We need the block that ends a carriage's travel inside a square steel column, 84 mm across inside. One sits below the travel and one upside down above it, so 120 a year. Datum: the inner face of the 8 mm rear wall, midway between two M8 clearance holes at z ±11, on the centreline. A hand hole 66 mm wide starts at z 24 and is at least 119 mm high; the block goes in through it.

The block carries a rubber buffer, 25 mm across with a 10 mm M6 stud, 40 mm in from the wall and seated at z 20. A blow puts about 2 kN down through the buffer. Two 6 mm ropes run past at y ±20, 42 mm from the wall. Apart from the screws' heads, nothing may stand proud of the wall's outer face.

The 2 kN blow should reach the wall through steel, not through two screws in shear. So the block has a lip that hooks over the edge of the hand hole. The lip is 7 mm deep on the 8 mm wall, which keeps it inside the outer face. It bears on 7 × 25 mm, or 11 MPa.

The whole shape is one flat outline, so I laser cut it from 25 mm S235 plate and tap it in a jig. At 25 mm wide it leaves 4.5 mm to each rope. The body reaches 55 mm in from the wall to seat the buffer fully at 40 mm.

The blow also tips the block about the middle of its lip, by 2 kN × 43.5 mm = 87 N m. Two M8 threads, 16 mm deep, hold it back; the upper screw takes about 2.6 kN. The buffer gets a blind M6 thread, 14 mm deep. Overall height is 58 mm, which passes through the hand hole.

The model, in build123d:

```python
"""Stop block. Its lip hooks over the edge of a hand hole, which locates it and takes the blow."""

import functools
import math
from collections import namedtuple
from build123d import *

MAST_X = 7
MAST = 100
MAST_WALL = 8
MAST_X1 = MAST_X + MAST / 2
STOP_H = 40
STOP_W = 25
STOP_L = 55
STOP_SILL = 24
BUFFER_X = 9
PITCH = {4: 0.7, 5: 0.8, 6: 1, 8: 1.25, 10: 1.5, 12: 1.75, 16: 2}
TAP_DRILL = {4: 3.3, 5: 4.2, 6: 5, 8: 6.8, 10: 8.5, 12: 10.2, 16: 14}
NX = (-1, 0, 0)
NZ = (0, 0, -1)
Bore = namedtuple("Bore", "kind d at way depth blind sink recess", defaults=(False, 0, None))


def tapped(m, spots, way, depth, **more):
    return [Bore("tap", m, at, way, depth, **more) for at in spots]


def drill_depth(h):
    """How deep the drill's full diameter goes: a blind thread has three pitches of run-out."""
    return h.depth + (3 * PITCH[h.d] if h.blind and h.kind == "tap" else 0)


@functools.cache
def hole_tool(h):
    """What one hole takes away, from z = 0 along +z."""
    r = h.d / 2
    mouth = [(h.recess[0] / 2, 0), (h.recess[0] / 2, h.recess[1]), (r, h.recess[1])] if h.recess else [(h.sink / 2, 0), (r, h.sink / 2 - r)] if h.sink else [(r, 0)]
    core = TAP_DRILL[h.d] / 2 if h.kind == "tap" else r
    run_out = [(core, h.depth), (core, drill_depth(h))] if h.blind and h.kind == "tap" else []
    tip = drill_depth(h) + (core / math.tan(math.radians(59)) if h.blind else 0)
    return Solid.revolve(Plane.XZ * outline([(0, 0), *mouth, (r, h.depth), *run_out, (0, tip)]), 360, Axis.Z)


def cut_holes(holes):
    add([hole_tool(h._replace(at=None, way=None)).moved(Plane(h.at, z_dir=h.way).location) for h in holes], mode=Mode.SUBTRACT)


def at_y(y):
    """Sketch in x, z; extrudes toward -y."""
    return Plane.XZ.offset(-y)


def outline(corners):
    """A face through corners (a, b), or (a, b, radius) where the corner is rounded."""
    spots, runs = [Vector(c[0], c[1]) for c in corners], []
    for k, (corner, p) in enumerate(zip(corners, spots)):
        if len(corner) < 3:
            runs.append((p,))
            continue
        back, on = (spots[k - 1] - p).normalized(), (spots[(k + 1) % len(spots)] - p).normalized()
        half = math.radians(back.get_angle(on)) / 2
        leg, rise = corner[2] / math.tan(half), corner[2] / math.sin(half) - corner[2]
        runs.append((p + back * leg, p + (back + on).normalized() * rise, p + on * leg))
    edges = [Edge.make_three_point_arc(*run) for run in runs if len(run) == 3]
    edges += [Edge.make_line(a[-1], b[0]) for a, b in zip(runs, runs[1:] + runs[:1]) if (a[-1] - b[0]).length > 1e-6]
    face = Face(Wire(edges))
    return face if face.normal_at().Z > 0 else -face


STOP_SCREWS = (-11, 11)
STOP_BLOCK_HOLES = (tapped(8, [(0, 0, z) for z in STOP_SCREWS], NX, 16, blind=True) + tapped(6, [(BUFFER_X - MAST_X1 + MAST_WALL, 0, STOP_H / 2)], NZ, 14, blind=True))

half, lip, top = STOP_H / 2, MAST_WALL - 1, STOP_SILL + 14
with BuildPart() as piece:
    extrude(at_y(STOP_W / 2) * outline([(-STOP_L, -half), (0, -half), (0, STOP_SILL), (lip, STOP_SILL), (lip, top), (-18, top), (-18, half, 6), (-STOP_L, half)]), STOP_W)
    cut_holes(STOP_BLOCK_HOLES)

result = piece.part
```
